This arm carries the right leg of an exoskeleton round the wearer's pelvis to a back frame.

Positions are from the body's midplane (x, outward), the hip axis (y, rearward) and its height (z), in mm.

- Leg bracket: seats on the outer side face, x 167. Four M6 screws at y ±17, z 87 and 133, with heads flush on the wearer's side; two 5 mm dowels at y 0, same heights.
- Back frame: meets the rear face, y 160. Four M6 screws at x 47 and 83, z -62 and -36, loosened often to set hip width.
- The arm slides 35 inward, where its opposite also comes, so nothing may lie inside x 35. It also slides 35 outward, toward two screw heads, 9.5 across, on the back frame's face at x 139, z -62 and -36, so at those heights nothing may lie outside x 99.
- Waist belt: two M5 screws at y 0, z 180 and 198.
- Cable clip: M4 at y 112, z 68, outer face.
- The wearer takes up x below 149 and y below 142, and padding goes between him and the arm.
- Load: 110 N m about the left-right axis, reversing.
- 50 a year.

Two flat faces at a right angle suggest one plate with one bend. Milling the corner from solid would waste most of a large block. I laser-cut 12 mm S500MC steel, which bends cold over an inside radius of 24 mm, twice its thickness.

The leg's torque twists the 65 mm band round the corner, then bends the drop to the back frame. That drop is 60 mm wide, or 44 mm across the two threaded holes. Its modulus there is 44 x 12² / 6 = 1,056 mm³, so 110 N m gives 104 MPa. The threaded holes nearly double the stress at their edges, to about 200 MPa. The load reverses, and even smooth 5052-H32 aluminium endures only about 117 MPa of that, so a drop made of it could crack there in time. The steel takes the same bend, at nearly three times the weight: 2.6 kg for the arm, against 0.9. Ground smooth, it endures about 250 MPa, but with its mill scale on only about 170, so it is ground bright on both faces round the threaded holes. Sweat would rust it, so the arm is then zinc plated.

The width screws are loosened often, and wear their threads in time. Their holes are tapped M8 for steel inserts with an M6 thread inside, so that a worn thread can be renewed without a new arm.

The bracket's screws are countersunk from the wearer's side, and its dowels are pressed into blind holes, reamed to 5 H7 after plating. A 28 mm upright carries the belt and runs on to 250 mm.

The part in CadQuery (millimetres):

```python
"""Right pelvic arm. It is built as the left one, with x outward, and mirrored at the end, so that it lies at -x."""

import math
import cadquery as cq

PITCH = {2: 0.4, 2.5: 0.45, 3: 0.5, 4: 0.7, 5: 0.8, 6: 1, 8: 1.25}
TAP_DRILL = {2: 1.6, 2.5: 2.05, 3: 2.5, 4: 3.3, 5: 4.2, 6: 5, 8: 6.8}
CLEAR = {2.5: 2.9, 3: 3.4, 4: 4.5, 5: 5.5, 6: 6.6, 8: 9}
SINK = 2.24  # ISO 10642 head, in thread diameters
PIN_TIGHT = 0  # in steel, a hole reamed to 5 H7 is tight enough for an m6 dowel
DOWEL_D, DOWEL_DEPTH = 5, 6
BLOCK_H = (78, 142)
BLOCK_W = 62
ARM_SCREW_H, ARM_SCREW_Y = (87, 133), 17  # countersunk under the pad; a dowel stands between each pair
ARM_X, ARM_T, ARM_BEND = 155, 12, 24  # S500MC steel plate, ground bright on both faces round the slide's holes
ARM_Y, ARM_BAND = 148, (42, 107)
UPRIGHT_W, UPRIGHT_TOP = 28, 250
ARM_CLIP = (112, 68)
SLIDE_X = (47, 83)
SLIDE_H = (-62, -36)
SLIDE_EDGE = 14
BELT_H = 189
KEEPER_HOLES = [(0, -9), (0, 9)]
CLIP_THREAD = 7


def rounded(*corners):
    """A polygon through (x, y), or (x, y, radius) where the corner is rounded."""
    outline = cq.Sketch().polygon([c[:2] for c in corners + corners[:1]])
    for x, y, radius in (c for c in corners if len(c) > 2):
        corner = cq.selectors.NearestToPointSelector((x, y, 0))
        outline = outline.reset().vertices(corner).fillet(radius)
    return outline.reset()


def round_the_pelvis(side_leg, thick):
    """A side leg, the bend at the corner, and a back leg that drops to the width slide."""
    x, (low, high) = ARM_X - ARM_BEND, ARM_BAND
    inner, outer, foot = SLIDE_X[0] - 11, SLIDE_X[1] + 13, SLIDE_H[0] - SLIDE_EDGE
    back_leg = rounded((x, high), (100, high, 25), (inner, 25, 20), (inner, foot, 6), (outer, foot, 6), (outer, -10, 30), (x - 10, low, 12), (x, low))
    r_in, r_out, c = ARM_BEND, ARM_BEND + thick, math.sqrt(0.5)
    side = cq.Workplane("YZ", origin=(ARM_X, 0, 0)).placeSketch(side_leg).extrude(thick)
    bend = (
        cq.Workplane("XY", origin=(x, ARM_Y - ARM_BEND, low))
        .moveTo(r_in, 0)
        .lineTo(r_out, 0)
        .threePointArc((r_out * c, r_out * c), (0, r_out))
        .lineTo(0, r_in)
        .threePointArc((r_in * c, r_in * c), (r_in, 0))
        .close()
        .extrude(high - low)
    )
    back = cq.Workplane("XZ", origin=(0, ARM_Y, 0)).placeSketch(back_leg).extrude(-thick)
    return side.union(bend).union(back)


def arm_side(top):
    y, (low, high), half = ARM_Y - ARM_BEND, ARM_BAND, UPRIGHT_W / 2
    return rounded((-BLOCK_W / 2, BLOCK_H[0], 5), (BLOCK_W / 2, BLOCK_H[0], 20), (y - 45, low, 20), (y, low), (y, high), (y - 35, high, 20), (half, 150, 15),
                   (half, top, 12), (-half, top, 12), (-half, 162, 15), (-BLOCK_W / 2, BLOCK_H[1] + 3, 10))


ARM_HOLES = [(k * ARM_SCREW_Y, h) for h in ARM_SCREW_H for k in (-1, 1)]
ARM_DOWELS = [(0, h) for h in ARM_SCREW_H]  # pressed into the arm; the block has a hole for the lower and a slot for the upper
BELT_HOLES = [(y, BELT_H + h) for y, h in KEEPER_HOLES]
SLIDE_HOLES = [(x, h) for x in SLIDE_X for h in SLIDE_H]

# the faces that are drilled, each with z as its local y
inside = cq.Workplane(cq.Plane(origin=(ARM_X, 0, 0), xDir=(0, -1, 0), normal=(-1, 0, 0)))
outside = cq.Workplane("YZ", origin=(ARM_X + ARM_T, 0, 0))
front = cq.Workplane("XZ", origin=(0, ARM_Y, 0))

arm = (
    round_the_pelvis(arm_side(UPRIGHT_TOP), ARM_T)
    # countersunk screws
    .copyWorkplane(inside)
    .pushPoints(ARM_HOLES)
    .cskHole(CLEAR[6], SINK * 6, 90, depth=ARM_T)
    # reamed blind holes: a dowel is pressed to the floor
    .copyWorkplane(outside)
    .pushPoints(ARM_DOWELS)
    .hole(DOWEL_D - PIN_TIGHT, DOWEL_DEPTH)
    .copyWorkplane(outside)
    .pushPoints(ARM_DOWELS)
    .hole(DOWEL_D - 0.2, DOWEL_DEPTH + 0.6)
    # M5 threads for the belt keeper
    .copyWorkplane(inside)
    .pushPoints(BELT_HOLES)
    .hole(5, ARM_T)
    # M4 thread for the clip, and its core hole three pitches deeper
    .copyWorkplane(outside)
    .pushPoints([ARM_CLIP])
    .hole(4, CLIP_THREAD)
    .copyWorkplane(outside)
    .pushPoints([ARM_CLIP])
    .hole(TAP_DRILL[4], CLIP_THREAD + 3 * PITCH[4])
    # M8 threads for the width slide
    .copyWorkplane(front)
    .pushPoints(SLIDE_HOLES)
    .hole(8, ARM_T)
)

result = arm.mirror("YZ")
```
